On a robot's wrist, a camera in a 55 mm square housing looks forward over the claw. This part lies between two upright side plates whose inner faces are 50 mm apart, and carries the housing above them: their top edges end 1 mm below its underside. Take the underside of the housing as the height datum and the part's middle as the lengthwise datum. The housing has two M4 threads on its centre line at ±20 mm. Each side plate has 4.5 mm holes at ±43 mm, 7 mm below the datum. A motor lies between the plates with its top 22 mm below the datum. The camera weighs 0.7 kg, and a disruptor shot can shake it at about 25 g. Rain reaches everything here. One robot needs one, so 25 are made a year.

The part is both a shelf and a spacer: it also holds the side plates 50 mm apart. A solid block of 6061 does this with no folds or brackets, and its edges can take threads directly.

It is milled to 50 × 102 × 12 mm. The thickness comes from the side screws. Their centres lie 7 mm below the top, so an M4 thread still has 3 mm of metal under it. The underside stays 10 mm clear of the motor.

Each edge has two M4 threads, 8 mm deep, at ±43 mm. Two 4.5 mm holes at ±20 mm let the camera's screws come up from below. The shake gives 0.7 × 25 × 9.81 = 170 N, about 43 N for each side screw. It acts lengthwise at the housing's middle, 34.5 mm above those screws: 170 × 34.5 = 5.9 N m, which over the 86 mm between them adds 34 N up or down on each. Together that is about 55 N, little for an M4 screw. The ends run 8 mm past the side screws.

The model, in build123d:

```python
"""Camera shelf."""

from build123d import *

X = Vector(1, 0, 0)
Z = Vector(0, 0, 1)
SIDES = (-1, 1)
PITCH = {3: 0.5, 4: 0.7, 5: 0.8, 6: 1, 8: 1.25, 10: 1.5, 12: 1.75, 16: 2}
CORE = {3: 2.5, 4: 3.3, 5: 4.2, 6: 5, 8: 6.8, 10: 8.5, 12: 10.2, 16: 14}
CLEAR = {3: 3.4, 4: 4.5, 5: 5.5, 6: 6.6, 8: 9, 10: 11}
NOSE_X = 25
SHELF_SCREWS = (190, 276)
SHELF_A = sum(SHELF_SCREWS) / 2
WRIST_CAMERA_A = 103
CAMERA_SCREWS = (110, 150)


def aim(at, way=Z, across=None):
    """A place whose z points along way."""
    return Plane(origin=at, z_dir=way, x_dir=across).location


def boss(d, length, at=(0, 0, 0), way=Z, mode=Mode.ADD):
    with Locations(aim(at, way)):
        Cylinder(d / 2, length, align=(Align.CENTER, Align.CENTER, Align.MIN), mode=mode)


def hole(d, depth, at=(0, 0, 0), way=Z):
    boss(d, depth, at, way, Mode.SUBTRACT)


def holes(d, *points):
    """Through holes along z."""
    with Locations(*points):
        Cylinder(d / 2, 400, mode=Mode.SUBTRACT)


def blind_tap(d, depth, at, way):
    hole(d, depth, at, way)
    hole(CORE[d], depth + 3 * PITCH[d], at, way)


def rounded(w, h, r, at=(0, 0)):
    with BuildSketch() as sketch:
        with Locations(at):
            RectangleRounded(w, h, r)
    return sketch.face()


with BuildPart() as shelf:
    extrude(rounded(2 * NOSE_X, SHELF_SCREWS[1] - SHELF_SCREWS[0] + 16, 2), -12)
    holes(CLEAR[4], *[(0, WRIST_CAMERA_A + y - SHELF_A) for y in CAMERA_SCREWS])
    for s in SIDES:
        for a in SHELF_SCREWS:
            blind_tap(4, 8, (s * NOSE_X, a - SHELF_A, -7), X * -s)

result = shelf.part
```
